- Covers four cooling slots from inside an electronics housing worn on a leg: air and a sounder's tone must pass, rain must not.
- It lies on a flat metal wall. Datum: centre of the top slot, x to the right, y up, as seen from outside the housing.
- The slots are 20 mm wide and 3.2 high, with round ends, centred at (0, 0), (−7, −11), (−8, −20) and (−8, −29).
- A raised foot fills the corner left of x = −13 and above y = 1. The wall ends at x = −23.
- A 3 mm threaded hole at (16, −20) must stay open.
- No load but splashes and air.
- 10 a year.

A water-repellent porous polyester sheet, 0.3 mm thick, passes air and sound and holds back splashes. One piece over all four slots has one edge to seal, where four patches would have four.

It is stuck to the wall, so it needs a margin all round. The outline runs from x −21 to 12.5 and from y −34 to 5, which leaves at least 2.5 mm beyond the slots. A step in the upper left corner passes the foot with 0.5 mm to its side. The right edge stops 2 mm short of the threaded hole.

The outer corners have a 1 mm radius, as sharp ones peel first. The flat shape is simply cut from sheet.

The part in CadQuery (millimetres):

```python
"""Vent membrane. Water-repellent porous polyester, stuck behind the cooling slots: air and sound pass, water does not.
Drawn with x up and y to the right as seen from outside, the top slot's centre at (-99, 0), and z from the wall into the housing."""

import cadquery as cq

MEMBRANE, MEMBRANE_T = [(-133, -21, 1), (-105, -21, 1), (-105, -12.5), (-94, -12.5, 1), (-94, 12.5, 1), (-133, 12.5, 1)], 0.3  # corners (up, right, radius if rounded); thickness


membrane = cq.Workplane("XY").polyline([corner[:2] for corner in MEMBRANE]).close().extrude(MEMBRANE_T)
for corner in MEMBRANE:
    if len(corner) == 3:
        x, y, radius = corner
        membrane = membrane.edges(cq.selectors.NearestToPointSelector((x, y, MEMBRANE_T / 2))).fillet(radius)

result = membrane
```
